The upper arm of a robot swings from a drive at the shoulder. This link takes the drive's torque to the bridge at the arm's top.

Datum: the drive's axis and its hub face; the arm hangs down.
- Hub: Ø43 face, Ø7.96 boss 2.5 mm high, eight M4 threads on a 28 mm circle, the first at 22.5° from horizontal.
- Bridge: its end has a tongue 26 mm wide and 7.5 mm high, reaching 2.5 mm past the hub face. The tongue's middle is 58.25 mm below the axis, with M4 threads 7 mm to each side.

The motor gives up to 25 N m; with the brake on, somebody leaning on the arm can put 60 N m through. Keep play at the bridge within 0.05 mm. Forty a year, for indoor use.

Two screws 14 mm apart would each take 60 / 0.014 = 4.3 kN at the bridge. So the link has a groove, 7.52 mm high and 2.5 deep, that holds the tongue with 0.02 mm play. A 4 mm lip closes it below, and the screws only clamp. At 60 N m the groove's ends press with about 210 MPa, under the yield of 6061, some 270 MPa.

The plate is 6 mm thick. A Ø50 head surrounds the hub's eight screws and Ø8 pilot, then 12 mm radii lead into a 26 mm wide stem, as wide as the tongue. Two 24 × 3.5 mm slots lighten it; there the bending stress at 60 N m is 108 MPa.

The weak place is the 3.5 mm of metal behind the groove, which depends on the screws' clamping and should be tested at full brake torque.

Profile, groove and holes are milled from aluminium plate.

The model, in build123d:

```python
"""Shoulder drive link."""

from types import SimpleNamespace
from build123d import *

CLEAR = {2: 2.2, 2.5: 2.9, 3: 3.4, 4: 4.5, 5: 5.5, 6: 6.6, 8: 9}
PILOT_D = 8
IDLER_SEAT = 15.99
OUTPUT_SCREWS = 8
BALL_W = 5
LARGE = SimpleNamespace(
    d=76, flats=72, nose=60, collar=55, tie=3, tie_pcd=68, mount=4, mount_deep=7.5, mount_x=7.5, rows=(22, 54), turns=(60, 240), out=4, out_pcd=28, idler=7,
    bearing=(40, 51), cavity=47, shaft=8, ball=16, ball_race=10.6, ball_name="688", ball_boss=20,
    gear=17, spline_screws=12, groove=7.6, clip=(0.8, 1.5, 3.2, 1.8), rated=12, peak=25,
    spline_d=60, spline_w=6.5, spline_pcd=54, spline_z=38.9, cup_d=43, boss=27.2, boss_t=3.6, boss_pcd=19, dowel=(4, 14), dowel_pcd=20, wave_hub=18.8, wave_l=11.1,
    stator=50, stator_bore=35, end_turns=4, slots=18, poles=20, rotor=33.8, rotor_bore=26, lead_y=20, pin=12)
LINK_T = 6
LINK_R = 25
BAR_W = 26
BRIDGE_Z = 62
BAR_SCREW = 7
SLIT = 3.5
TONGUE_T, TONGUE_L, TONGUE_PLAY, LINK_LIP = 7.5, 2.5, 0.02, 4  # the bridge's ends sit in grooves of the links, which carry the roll torque
X, Y, Z = Vector(1, 0, 0), Vector(0, 1, 0), Vector(0, 0, 1)
DOWN = (Align.CENTER, Align.CENTER, Align.MAX)


def at(point, out=Z, x=None):
    """A place whose z axis points out of a face."""
    return Location(Plane(origin=point, z_dir=out, x_dir=x if x is not None else (Y if abs(Vector(out).X) > 0.99 else X)))


def grid(xs, ys, z=0, out=Z):
    return [at((x, y, z), out) for x in xs for y in ys]


def pair(v):
    return (-v, v)


def ring(pcd, count, z=0, out=Z, start=0):
    return [Rot(0, 0, start + k * 360 / count) * at((pcd / 2, 0, z), out) for k in range(count)]


def drilled(places, d, depth):
    with Locations(*places):
        Cylinder(d / 2, depth, align=DOWN, mode=Mode.SUBTRACT)


def slots(xs, ys, length, width=SLIT, angle=90):
    with Locations(*[(x, y) for x in xs for y in ys]):
        SlotOverall(length, width, rotation=angle, mode=Mode.SUBTRACT)


def hub_holes(s, z):
    """Pilot bore and screw holes for an actuator's output hub."""
    drilled([at((0, 0, z))], PILOT_D, z)
    drilled(output_screws(s, z), CLEAR[s.out], z)


def idler_seat(z):
    """Seat of a 688 bearing, M7."""
    drilled([at((0, 0, z))], LARGE.ball - 2.5, z)
    drilled([at((0, 0, z))], IDLER_SEAT, BALL_W)


def output_screws(s, z=0, out=Z):
    return ring(s.out_pcd, OUTPUT_SCREWS, z, out, 180 / OUTPUT_SCREWS)


TONGUE_ROW = TONGUE_T / 2 - BRIDGE_Z
driven = True

with BuildPart() as link:
    with BuildSketch() as plan:
        Circle(LINK_R)
        Rectangle(BAR_W, BRIDGE_Z + LINK_LIP, align=(Align.CENTER, Align.MAX))
        fillet([v for v in plan.vertices() if -LINK_R < v.Y < -1], 12)
        slots(pair(6), [-40], 24)
    extrude(amount=LINK_T)
    with Locations((0, TONGUE_ROW, 0 if driven else LINK_T)):
        Box(BAR_W, TONGUE_T + TONGUE_PLAY, 2 * TONGUE_L, mode=Mode.SUBTRACT)
    drilled(grid(pair(BAR_SCREW), [TONGUE_ROW], LINK_T), CLEAR[4], LINK_T)
    if driven:
        hub_holes(LARGE, LINK_T)
    else:
        idler_seat(LINK_T)

result = link.part
```
